A pipette's volume dial has to turn its number wheels five times as fast as itself, and this pinion takes the motion off the dial.

The dial gear is acetal: module 0.3, 50 teeth, 20° pressure angle, profile shift -0.3, teeth thinned by 0.05 mm. Its axis is 9 mm from the pinion's. With z = 0 at the gear's lower face, the gear reaches z = 5.6, and its lower edge has a chamfer about 0.4 mm high.

The pinion is fixed on the end of a steel axle. This end is Ø0.9, knurled up to no more than Ø1, and runs from z = 0 to 2. Around it is a well of Ø4, and on the gear's side the rim of a fixed ring lies 0.1 mm below z = 0.

It carries only the counter's friction, with light grease, at 5 to 40 °C. One digit is 36° of the pinion, and play should stay near a tenth of that. 50,000 a year.

Five to one against 50 teeth means ten teeth of module 0.3. So few teeth have thin roots, so I shift the profile by +0.3. This balances the gear's -0.3 and keeps the 9 mm centres. The tips come to Ø3.7, inside the well.

PA6 runs against the acetal gear, since two pieces of the same plastic would wear each other. Injection moulding forms all the teeth in one half of the tool, so no parting line crosses a flank.

Each tooth is thinned by 0.05 mm. With the gear's share the play is about 0.1 mm at the 1.5 mm pitch radius, or 3.7°, a tenth of a digit.

The face is 2 mm wide, the full length of the seat. The bore is Ø0.88, so the knurl bites into it, and 0.8 mm of material remains between bore and tooth root to hold the press.

The model, in FreeCAD:

```python
"""Drive pinion."""

import FreeCAD as App
import Part
from FreeCAD import Vector
from math import acos, cos, pi, radians, sin, tan

PIN_PRESS = 0.01
AXLE_END_D = 0.9  # the pinion's seat on the axle, before it is knurled up to Ø1 at most
BACKLASH = 0.16  # a tooth is thinner by so many modules
DRIVE_PINION = (0.3, 10, 0.3, BACKLASH)
PINION_H = 2


def gear(module, teeth, shift, backlash, height):
    """Involute teeth of 20 degrees with backlash; a tooth lies on +X."""
    pitch, angle = module * teeth / 2, radians(20)
    base, root, tip = pitch * cos(angle), pitch + module * (shift - 1.15), pitch + module * (shift + 0.88)
    flank = []
    for r in (root, (root + tip) / 2, (root + 3 * tip) / 4, tip):
        roll = acos(min(base / r, 1))
        half = (pi / 2 + 2 * shift * tan(angle) - backlash) / teeth + tan(angle) - angle - tan(roll) + roll
        flank.append(Vector(r * cos(half), r * sin(half), 0))
    opposite = [Vector(p.x, -p.y, 0) for p in flank]

    left, right = Part.BSplineCurve(), Part.BSplineCurve()
    left.interpolate(flank)
    right.interpolate(opposite)
    outline = Part.Wire([
        right.toShape(),
        Part.makeLine(opposite[-1], flank[-1]),
        left.toShape(),
        Part.makeLine(flank[0], Vector(root / 2, 0, 0)),
        Part.makeLine(Vector(root / 2, 0, 0), opposite[0]),
    ])
    tooth = Part.Face(outline).extrude(Vector(0, 0, height))

    wheel = Part.makeCylinder(root + 0.02, height)
    ring = [tooth.rotated(Vector(0, 0, 0), Vector(0, 0, 1), i * 360 / teeth) for i in range(teeth)]
    return wheel.multiFuse(ring).removeSplitter()


pinion = gear(*DRIVE_PINION, PINION_H)
pinion = pinion.cut(Part.makeCylinder(AXLE_END_D / 2 - PIN_PRESS, PINION_H))

result = pinion
Part.show(result)
```
